Droplets from an arc would pierce the 0.11 mm wall of the bellows that seals a moving copper stem. A guard is needed between them, 30,000 times a year. It is brazed on a stem shoulder 30 mm across, around the 22 mm stem, and holds the end of the bellows: a cuff 38 mm in outside diameter and 1 mm long, standing on a filler ring 0.4 mm thick. The arc lies on the shoulder's side. A floating tube of 55.8 mm inside diameter surrounds everything and must stay 5 mm away, at impulses of 125 kV. When a loose stem is pulled by hand, a plastic sleeve 26 mm across lands on the guard inside the bellows. Vacuum brazing takes place at 880 °C.

This is a cup with its back to the arc, drawn from 0.6 mm 304L. The hole is 22.2 mm, which leaves a braze gap round the stem, and the flat floor both seats on the shoulder and takes the sleeve when a loose stem is pulled.

The floor ends in a shallow well, 38.1 mm across, deep enough for filler ring and cuff. It centres the bellows without a fixture. Above it a 45° step widens the cup, so that the folds have 2.6 mm of room inside the wall and still clear the curled rim by 0.6 mm.

The wall is 44.5 mm outside, leaving 5.6 mm to the floating tube. At 12 mm high it shades the first folds from droplets that come in at an angle. The rim is curled in 240° on a 1 mm mid-sheet radius to hide the cut edge from the field. The well is redrawn and restruck to get its tight 1 mm bends.

CAD program (FreeCAD, mm):

```python
"""Bellows shield."""

import math

import FreeCAD as App
import Part
from FreeCAD import Vector

STEM_D = 22
BRAZE_PLAY = 0.1
STEM_HOLE = STEM_D + 2 * BRAZE_PLAY
BELLOWS_D = 38
CUFF_L = 1
CUFF_SEAT = BELLOWS_D + BRAZE_PLAY
SHIELD_T, SHIELD_BEND, CURL_ANGLE = 0.6, 2.5, 240  # bends and curls are mid-sheet radii
CUP_D, CUP_H, CUP_BEND, CUP_CURL = 44.5, 12, 1, 1  # outside diameter, height, the well's bends, the rim's curl
CUP_BENDS = [CUP_BEND, CUP_BEND, SHIELD_BEND]
WIRE_T = 0.4


def left(direction):
    """The unit normal to the left of a direction in the XZ plane."""
    return Vector(-direction.z, 0, direction.x).normalize()


def drawn(line, thickness):
    """A round sheet-metal shell about its mid-sheet line."""
    sides = []
    for offset in (thickness / 2, -thickness / 2):
        side = []
        for piece in line:
            points = [point + normal * offset for point, normal in piece]
            curve = Part.LineSegment(*points) if len(points) == 2 else Part.Arc(*points)
            side.append(curve.toShape())
        sides.append(side)

    ends = []
    for point, normal in (line[0][0], line[-1][-1]):
        across = normal * (thickness / 2)
        ends.append(Part.LineSegment(point + across, point - across).toShape())

    profile = Part.Wire(sides[0] + [ends[1]] + sides[1][::-1] + [ends[0]])
    return Part.Face(profile).revolve(Vector(0, 0, 0), Vector(0, 0, 1), 360)


def shield_line(points, bends, curl):
    """A shield's mid-sheet line, as lines and arcs through (point, normal) pairs;
    the last point is on its upright wall, where the curl starts."""
    points = [Vector(r, 0, z) for r, z in points]
    line = []
    start = points[0]
    for before, corner, after, bend in zip(points, points[1:], points[2:], bends):
        u = (corner - before).normalize()
        v = (after - corner).normalize()
        setback = bend * math.tan(u.getAngle(v) / 2)
        bend_start, bend_end = corner - u * setback, corner + v * setback
        line.append([(start, left(u)), (bend_start, left(u))])

        # signed radius: positive where the sheet turns left
        radius = bend if left(u).dot(v) > 0 else -bend
        center = bend_start + left(u) * radius
        middle = left(u + v)
        line.append([(bend_start, left(u)), (center - middle * radius, middle), (bend_end, left(v))])
        start = bend_end

    inward = Vector(-1, 0, 0)
    line.append([(start, inward), (points[-1], inward)])

    center = points[-1] + inward * curl
    arc = []
    for angle in (0, CURL_ANGLE / 2, CURL_ANGLE):
        a = math.radians(angle)
        normal = Vector(-math.cos(a), 0, -math.sin(a))
        arc.append((center - normal * curl, normal))
    line.append(arc)
    return line


def cup_points():
    """The bellows shield: floor around the stem hole, well for the bellows' cuff, 45 degree step and wall."""
    floor, well, wall = SHIELD_T / 2, (CUFF_SEAT + SHIELD_T) / 2, (CUP_D - SHIELD_T) / 2
    step = SHIELD_T + WIRE_T + CUFF_L + CUP_BEND / 2
    return (
        (STEM_HOLE / 2, floor),
        (well, floor),
        (well, step),
        (wall, step + wall - well),
        (wall, CUP_H - CUP_CURL - floor),
    )


result = drawn(shield_line(cup_points(), CUP_BENDS, CUP_CURL), SHIELD_T)
Part.show(result)
```
